- Closes the lower opening at a dryer's service end, 966 × 933 mm. Hands lift it off without tools; limit 150 N.
- Datums: the frame's face and the top of the lower rail, on which the panel stands.
- Top: a channel takes it, open from 4 to 41 mm behind the face. Its lower edge is 883 mm up, its ceiling 931 mm.
- Foot: beside each post is a ledge 100 mm long, 5 mm thick and 25 mm high, centred 26 mm behind the face.
- Interlock: a switch's front lies 31.5 mm behind the face. A 13 mm thick magnet on the panel must stop 3 mm short of it.
- Two bought snap-in pulls need cut-outs of 86.4 × 30.4 mm.
- About 700 m³/h of room air enters here. Hot parts stand over 150 mm behind and must stay out of reach.
- 25 a year, indoors.

With no fastener allowed, the panel's own folded edges must hold it. It is 1.5 mm DC01 sheet, laser-cut and folded, which suits 25 a year. With its pulls and magnet it weighs 10.3 kg, or 101 N.

- **Height, 895 mm:** the top sits 12 mm inside the channel and can rise 36 mm.
- **Hooks:** each 25 mm side flange has a slot 5.8 mm wide that drops over the 5 mm ledge. The hook behind it reaches 11 mm below the ledge's top, so the lift frees it. Its sloped edge draws the panel home.
- **Face:** the slots set it 14 mm behind the frame's, which gives the magnet its 3 mm gap.
- **Top flange:** it stiffens the long upper edge.
- **Vents:** sixty slots of 100 × 8 mm open 0.047 m². The air enters at 0.194 ÷ 0.047 = 4.1 m/s, and no hand passes through.
- **Pulls:** their cut-outs are 506 mm apart, for two hands.

The model, in build123d:

```python
"""Service panel. It stands on z = 0; its own face lies on y = 0, 14 mm behind the frame's face, and y points inward."""

from build123d import *

Z = Vector(0, 0, 1)
BOTH = (1, -1)
WIDTH = 1220
POST_W = 127
RAIL_H = 152
TIER = 1085
END_OPENING = WIDTH - 2 * POST_W
OPENING_H = TIER - RAIL_H
VENT_SLOT, VENT_PITCH = (100, 8), (120, 20)
SLIP = 0.4  # play of the hooks' slots before and behind the ledge
PANEL_GAP = 2
PANEL_T, PANEL_D = 1.5, 25
PANEL_LIFT = 36
STRIP_T = 2
END_PANEL_W = END_OPENING - 2 * PANEL_GAP
PANEL_H = OPENING_H - STRIP_T - PANEL_LIFT
LEDGE_T, LEDGE_H, LEDGE_BACK, HOOK_Z = 5, 25, 12, 14
PULL_Z = 296
PULL_CUT = (86.4, 30.4)
END_PULL_PITCH = 506
CUT = Mode.SUBTRACT


def folded(points, t):
    """The section of a sheet folded square at each inner point, inside radius t. The points follow its outside, turning left."""
    corners = [Vector(*p) for p in points]
    normals = [Z.cross((b - a).normalized()) * t for a, b in zip(corners, corners[1:])]
    inner = [p + n + m for p, n, m in zip(corners, [Vector(), *normals], [*normals, Vector()])]
    with BuildSketch() as section:
        Polygon(*corners, *inner[::-1], align=None)
        for bends, radius in ((corners[1:-1], 2 * t), (inner[1:-1], t)):
            fillet([v for v in section.vertices() if any((Vector(v) - p).length < 0.01 for p in bends)], radius)
    return section.sketch


w = END_PANEL_W
pull_pitch = END_PULL_PITCH
vented = True

shoulder = PANEL_H - 3 * PANEL_T
with BuildPart() as sheet:
    extrude(folded([(-w / 2, PANEL_D), (-w / 2, 0), (w / 2, 0), (w / 2, PANEL_D)], PANEL_T), shoulder, dir=Z)
    extrude(Plane.YZ * folded([(PANEL_D, PANEL_H), (0, PANEL_H), (0, shoulder)], PANEL_T), w / 2 - 3 * PANEL_T, both=True)
    with BuildSketch(Plane.YZ):
        front, back = LEDGE_BACK - LEDGE_T / 2 - SLIP, LEDGE_BACK + LEDGE_T / 2 + SLIP
        Polygon((front, 0), (PANEL_D, 0), (PANEL_D, HOOK_Z), (back + 6, HOOK_Z), (back, LEDGE_H + 1), (front, LEDGE_H + 1), align=None)
    extrude(amount=w, both=True, mode=CUT)
    with BuildSketch(Plane.XZ):
        with Locations(*[(s * pull_pitch / 2, PULL_Z) for s in BOTH]):
            Rectangle(*PULL_CUT)
        if vented:
            with Locations((0, 2 * PULL_Z)), GridLocations(*VENT_PITCH, 6, 10):
                SlotOverall(*VENT_SLOT)
    extrude(amount=-PANEL_T, mode=CUT)

result = sheet.part
```
